Two side plates tie the bulkheads of a drone's battery bay together, 200 a year. Take y along the bay from its middle, and z up from the floor's upper face.

The bulkheads' edges, at y ±105, have M3 threads at z 50, 74 and 98. Inside, four plastic guides for the battery have M3 threads at (±91, 32) and (±93, 72). The edge of the floor, 2 mm thick, must be covered. Beam roots pass outside the bay from y ±108 outward, up to z 41. The battery's lid begins at z 109. Covers slide over the outside and leave 3.4 mm for the plate and its screws.

When the front rotors pull and the rear ones idle, a plate carries 97 N of shear from one bulkhead to the other. The battery itself closes the bay's sides.

With 3.4 mm under the covers, the plate and its screw heads must be flush. A 3 mm plate holds a countersunk M3 head and keeps about 1.3 mm of straight hole under it; 2 mm would leave 0.3 mm.

The shear gives at most 97 N x 210 mm = 20 N m. A strip 44 mm high along the bottom carries that at 21 MPa, so I leave the plate open above the strip, because the battery closes the bay there. The opening saves about 88 g a plate. A post at each end takes the upper screws of bulkheads and guides.

Below z 43 the plate stops at y ±107.7; above, the posts run on to y ±110. The beam roots begin at y ±108. A plate that reached them would have no gap, and one cut slightly long would jam between them, so I leave 0.3 mm at each end. The bottom edge drops 2 mm to cover the floor, whose edge shows only in those 0.3 mm.

It is flat, so I have it laser-cut from 6061-T6 sheet, countersunk in a jig and anodised.

The part in CadQuery (millimetres):

```python
"""Side frame. Heights are the aircraft's, from the ground: the floor's upper face, z 0 in the brief, is at 470."""

import cadquery as cq

BAY_Y = 102
FLOOR_Z = 470
FLOOR_T = 2
SIDE_T = 3
BULKHEAD_T = 6
FRAME_Y = BAY_Y + BULKHEAD_T
EDGE_Y = BAY_Y + BULKHEAD_T / 2
SILL_Z, POST_TOP, JAMB = 512, 576, [(79, 536), (98, 576)]
POST_LAP = 2
ROOT_GAP = 0.3  # from each lower end to the beam root
SIDE_SCREW_Z = (520, 544, 568)
GUIDE_SCREWS = [(91, 502), (93, 542)]
CLEAR = {2.5: 2.9, 3: 3.4, 4: 4.5}
SINK = {3: 6.72, 4: 8.96}
SIDES = (1, -1)

SIDE_HOLES = [(s * y, z) for s in SIDES for y, z in [*((EDGE_Y, z) for z in SIDE_SCREW_Z), *GUIDE_SCREWS]]


def side_outline():  # drawn flat: x runs along the bay, y up
    half = [
        (FRAME_Y - ROOT_GAP, FLOOR_Z - FLOOR_T),
        (FRAME_Y - ROOT_GAP, SILL_Z + 1),
        (FRAME_Y + POST_LAP, SILL_Z + 1 + POST_LAP),
        (FRAME_Y + POST_LAP, POST_TOP),
        JAMB[1],
        JAMB[0],
        (JAMB[0][0], SILL_Z),
    ]
    return cq.Workplane("XY").polyline([*half, *[(-y, z) for y, z in reversed(half)]]).close()


frame = (
    side_outline()
    .extrude(SIDE_T)
    .edges("|Z")
    .filter(lambda e: abs(e.Center().y - SILL_Z) < 1e-4)
    .fillet(2)
    .faces(">Z")
    .workplane(origin=(0, 0, SIDE_T))
    .pushPoints(SIDE_HOLES)
    .cskHole(CLEAR[3], SINK[3], 90)
)

result = frame
```
